Front shell of a toy robot's head, which turns 45 degrees each way and holds its pose.

Datum: midway between the ears on the seam; (x across, z up), mm.
- Rear shell: 2.6 mm screws from behind at (±30, -36) and (±30, 22), in wells that end 4 ahead of the seam.
- Neck, axis 2.5 ahead: journal 26.2 across, flange 31 across from z -45.45 to -43.95. A 26 x 2 rubber ring lies on the flange. The flange's aft quarter is a lug of radius 18.5.
- Ears: tubes 41.4 across on the x axis, each with four posts 4 across at 15.9 ahead and aft and 14.3 up and down. Tube and posts end at x = ±39 on a lamp board 50 across, inside the wall; the board is cut flat 17.6 above the axis, where the wall curves in.
- Coin slot 32 x 3.5 in the crown, centred on the seam.
- Coin housing: lugs at (±21, -37.5) and (±21, 26.2), front face 3.7 ahead.
- Face: a curved panel, 78 x 77, ahead of light cups 30.2 across at (±20, 0) and 25 x 14 at (0, -28.5) that end 23 ahead. The panel's 2 mm screws come from behind at (±27, -28) and (±10, 21), and its gate pin, 1.5 across, stands at (0, 28.2).
- Loads: 70 N push on the face, 0.45 N m twist.

Ears, neck and coin slot all cross the seam, so each is a notch in this shell's edge and the mould needs no slides. The shell is ABS, 83 mm wide, with a 1.5 mm wall and a 0.9 mm tongue that locates the rear half.

A bulkhead 28 mm ahead of the seam divides it. Ahead of it is a recess with a ledge for the face, so a push on the face's edge goes into the walls. A window in the bulkhead lets the light cups through. Behind it stand the posts for the rear shell and the coin housing, cored from the front so that they don't sink.

Two ribs beside the neck stop its lug. The lug covers 90 degrees and the ribs stand 180 apart, which leaves 45 each way. The twist gives 0.45 N m / 17 mm = 26 N on a rib. Two fins reach over the flange and squeeze the rubber ring by a fifth, so the head stays where it is turned.

The model, in CadQuery:

```python
"""Head front. X runs across, Y is the height above the floor, with the ears' axis at Y = 208, and Z runs forward from the seam."""

import math
import cadquery as cq

WALL, SUNK = 1.5, 0.5  # SUNK: how near the outside a rib or post ends
RIB_DRAFT, SHUT_DRAFT = 0.6, 4  # SHUT_DRAFT: where cavity and core shut on each other
WALL_R = WALL / 2
ROOT_R = 0.4
THIN_RIB = 1.0
LIP = 0.9
PLAY = 0.1
STUB_ROOM = 0.6  # ahead of the stub that a gate leaves
SHELL_SCREW = (2.6, 8, 4.9, 2.16)
SMALL_SCREW = (2.3, 7, 4.4, 1.91)
FINE_SCREW = (2, 6, 3.8, 1.66)
HEAD_Y, HEAD_HALF, HEAD_BOTTOM, HEAD_TOP, HEAD_R, CROWN_R = 24, 41.5, 160.5, 242, 19, 400
FACE_FRONT, FACE_R, FACE_Z, FACE_RIM = 39.5, 180, 202, 2.3
HEAD_SCREWS, HEAD_JOINT = [(x, z) for x in (-30, 30) for z in (172, 230)], 4
COIN_SLOT = (32, 3.5)
BULKHEAD = 28
FACE_SCREWS = [(-27, 180), (27, 180), (-10, 229), (10, 229)]
FACE_GATE_Z, FACE_GATE_D = 236.2, 1.5  # a pin behind the brow, by which the panel is gated
CHUTE_SCREWS = [(x, z) for z in (170.5, 234.2) for x in (-21, 21)]
CHUTE_GAP = 2.2
EAR_X = HEAD_HALF + PLAY
EAR_Z = 208
EAR_TUBE_D, EAR_POST_D, EAR_POST_R, EAR_BOARD_Z, EAR_PADS_Z = 41.4, 4, 21.4, -2.6, (EAR_Z - 17, EAR_Z + 8)
FIN_ANGLE = 42
NECK_Y = 21.5
NECK_WIDE = 31
NECK_GROOVE = 26.2
NECK_LUG_R = 18.5
NECK_FLANGE = HEAD_BOTTOM + WALL + 0.55
NECK_RING = (26, 2)


def polar(radius, angle, about=(0, 0)):
    return about[0] + radius * math.cos(math.radians(angle)), about[1] + radius * math.sin(math.radians(angle))


def slope(angle):
    return math.tan(math.radians(angle))


def post(d, at, tip, root):
    """A round post of diameter d at its tip, growing toward its root."""
    high = root - tip
    return cq.Solid.makeCone(d / 2, d / 2 + high * slope(RIB_DRAFT), high, cq.Vector(*at, tip), cq.Vector(0, 0, 1))


def rib(x0, x1, y0, y1, tip, root):
    """A rib with that outline at its tip, growing toward its root."""
    grow = 2 * (root - tip) * slope(RIB_DRAFT)
    return (
        cq.Workplane("XY", origin=((x0 + x1) / 2, (y0 + y1) / 2, root))
        .rect(abs(x1 - x0) + grow, abs(y1 - y0) + grow)
        .extrude(tip - root, taper=RIB_DRAFT)
    )


def boss(screw, at, tip, root):
    return post(2.1 * screw[0], at, tip, root)


def pilot(screw, at, mouth, bottom, lead=0.3):
    """A screw's hole, with draft and a lead-in chamfer."""
    wide = 0.4 * screw[0]
    narrow = wide - (bottom - mouth) * slope(RIB_DRAFT)
    return (
        cq.Workplane("XZ")
        .polyline([(0, mouth), (wide + lead, mouth), (wide, mouth + lead), (narrow, bottom), (0, bottom)])
        .close()
        .revolve(360, (0, 0, 0), (0, 1, 0))
        .translate((*at, 0))
    )


def head_outline(inset, z=0):
    """The head seen from the front: a rounded square with an arched crown."""
    half, low = HEAD_HALF - inset, HEAD_BOTTOM + inset
    x, y0 = HEAD_HALF - HEAD_R, HEAD_BOTTOM + HEAD_R  # the middle of a lower corner
    crown = HEAD_TOP - CROWN_R
    rise = math.sqrt((CROWN_R - HEAD_R) ** 2 - x**2)
    y1 = crown + rise  # the middle of an upper corner
    reach = (CROWN_R - inset) / (CROWN_R - HEAD_R)
    return (
        cq.Workplane("XY", origin=(0, 0, z))
        .moveTo(-half, y1)
        .lineTo(-half, y0)
        .tangentArcPoint((-x, low), relative=False)
        .lineTo(x, low)
        .tangentArcPoint((half, y0), relative=False)
        .lineTo(half, y1)
        .tangentArcPoint((x * reach, crown + rise * reach), relative=False)
        .threePointArc((0, HEAD_TOP - inset), (-x * reach, crown + rise * reach))
        .tangentArcPoint((-half, y1), relative=False)
        .close()
    )


def face_curve(depth=0):
    """All that lies behind the curve of the face, and so much deeper."""
    return cq.Workplane("YZ", origin=(-60, FACE_Z, FACE_FRONT - FACE_R)).circle(FACE_R - depth).extrude(120)


def window(x0, x1, y0, y1, radius):
    """A rounded opening through the bulkhead."""
    return (
        cq.Workplane("XY", origin=((x0 + x1) / 2, (y0 + y1) / 2, BULKHEAD - 1))
        .rect(x1 - x0, y1 - y0)
        .extrude(4)
        .edges("|Z")
        .fillet(radius)
    )


floor, root = BULKHEAD + WALL, BULKHEAD + SUNK
neck_z = HEAD_Y - NECK_Y

shell = (
    head_outline(0)
    .extrude(FACE_FRONT + 1, taper=RIB_DRAFT)
    .intersect(face_curve())
    .faces(">Z")
    .edges()
    .fillet(1.4)
)
shell = shell.cut(head_outline(WALL).extrude(BULKHEAD, taper=RIB_DRAFT).faces(">Z").edges().fillet(WALL_R))

# The room ahead of the bulkhead, with the ledge that the face panel lies on
front = FACE_FRONT + 2
grow = (front - floor) * slope(RIB_DRAFT)
recess = (
    head_outline(FACE_RIM + 0.8 - grow, front)
    .extrude(floor - front, taper=RIB_DRAFT)
    .faces("<Z")
    .edges()
    .fillet(WALL_R)
)
ledge = head_outline(FACE_RIM - grow, front).extrude(floor - front, taper=RIB_DRAFT).cut(face_curve(WALL))
shell = shell.cut(recess).cut(ledge)

# The opening in the bulkhead round the light cups
shell = shell.cut(window(-35.5 - ROOT_R, 35.5 + ROOT_R, 184.5 - ROOT_R, 224 + ROOT_R, 8))
shell = shell.cut(window(-14 - ROOT_R, 14 + ROOT_R, 171 - ROOT_R, 190, 4))

# The stops for the neck's lug
top = NECK_FLANGE + WALL
for k in (-1, 1):
    shell = shell.union(rib(k * (NECK_WIDE / 2 + 0.4), k * NECK_LUG_R, HEAD_BOTTOM + 1, top, neck_z + 0.02, root))

# Two fins that reach over the neck's flange and squeeze its ring by a fifth
ring = (
    cq.Workplane("XZ", origin=(0, HEAD_BOTTOM, neck_z))
    .circle((NECK_GROOVE + 1.6 * NECK_RING[1]) / 2)
    .extrude(-(top + 5 - HEAD_BOTTOM))
)
flange = (
    cq.Workplane("XY", origin=(0, (HEAD_BOTTOM + top + 0.4) / 2, 0))
    .rect(12, top + 0.4 - HEAD_BOTTOM)
    .extrude(neck_z + NECK_LUG_R + 0.3, taper=RIB_DRAFT)
)
for k in (-1, 1):
    fin = rib(k * 2.4, k * (2.4 + THIN_RIB), HEAD_BOTTOM + 1, top + 2.6, neck_z + 7.5, root)
    shell = shell.union(fin.cut(ring).cut(flange))

# Low ribs on the side walls, on which the ear boards bear
skin = head_outline(SUNK).extrude(BULKHEAD + 5, taper=RIB_DRAFT)
for k in (-1, 1):
    for z in EAR_PADS_Z:
        ear_pad = rib(k * (EAR_X + EAR_BOARD_Z + 0.3), k * HEAD_HALF, z, z + THIN_RIB, 2, root)
        shell = shell.union(ear_pad.intersect(skin))

# Posts for the rear shell and for the coin chute. The long posts are cored from behind the face.
for at in HEAD_SCREWS:
    shell = (
        shell.union(boss(SHELL_SCREW, at, HEAD_JOINT, root))
        .cut(pilot(SHELL_SCREW, at, HEAD_JOINT, HEAD_JOINT + 8))
        .cut(post(3, at, HEAD_JOINT + 9.5, floor))
    )
for at in CHUTE_SCREWS:
    shell = (
        shell.union(boss(SMALL_SCREW, at, CHUTE_GAP + 1.5, root))
        .cut(pilot(SMALL_SCREW, at, CHUTE_GAP + 1.5, CHUTE_GAP + 8.5))
        .cut(post(2.5, at, CHUTE_GAP + 10, floor))
    )

behind = cq.Workplane("XY", origin=(0, 0, BULKHEAD - 1))
shell = shell.cut(behind.pushPoints(FACE_SCREWS).circle((FINE_SCREW[0] + 0.3) / 2).extrude(4))
shell = shell.cut(
    cq.Workplane("XY", origin=(0, FACE_GATE_Z, BULKHEAD - 1)).circle(FACE_GATE_D / 2 + STUB_ROOM).extrude(4)
)

# The tongue that stands past the seam and locates the other half
shell = shell.union(head_outline(WALL / 2 + PLAY / 2).extrude(-LIP).cut(head_outline(WALL).extrude(-LIP)))

# The openings that the seam divides, carried on through the lip: coin slot, neck and ears
half, high = COIN_SLOT[0] / 2, COIN_SLOT[1] / 2
inner = half - high * slope(SHUT_DRAFT)
coin_slot = (
    cq.Workplane("XZ", origin=(0, HEAD_TOP + 3, 0))
    .polyline([(-half, -LIP), (half, -LIP), (half, 0), (inner, high), (-inner, high), (-half, 0)])
    .close()
    .extrude(6)
)
shell = shell.cut(coin_slot)

neck_r = NECK_GROOVE / 2 + PLAY
x, z = polar(neck_r, SHUT_DRAFT, (0, neck_z))
mouth = x + z * slope(SHUT_DRAFT)  # ahead of the seam it opens out toward it
neck = (
    cq.Workplane("XZ", origin=(0, HEAD_BOTTOM + 3.5, 0))
    .moveTo(-mouth, -LIP)
    .lineTo(mouth, -LIP)
    .lineTo(mouth, 0)
    .lineTo(x, z)
    .threePointArc((0, neck_z + neck_r), (-x, z))
    .lineTo(-mouth, 0)
    .close()
    .extrude(5)
)
shell = shell.cut(neck)

# The hole in each side wall is round for the ear's tube, and notched for its posts
tube_r, post_d = EAR_TUBE_D / 2 + 0.15, EAR_POST_D + 0.3
u, v = polar(EAR_POST_R, FIN_ANGLE)
for x in (1 - HEAD_HALF, HEAD_HALF - 1):
    side = cq.Workplane("YZ", origin=(x - 4, EAR_Z, 0))
    tube = (
        side.moveTo(-tube_r, -LIP)
        .lineTo(-tube_r, 0)
        .threePointArc((0, tube_r), (tube_r, 0))
        .lineTo(tube_r, -LIP)
        .close()
        .extrude(8)
    )
    shell = shell.cut(tube)
    for k in (-1, 1):
        notch = (
            cq.Workplane("YZ", origin=(x - 4, EAR_Z, 0))
            .center(k * (v + u / 4 * slope(SHUT_DRAFT)), 3 * u / 4)
            .slot2D(u / 2 / math.cos(math.radians(SHUT_DRAFT)) + post_d, post_d, 90 + k * SHUT_DRAFT)
            .extrude(8)
        )
        shell = shell.cut(notch)

result = shell
```
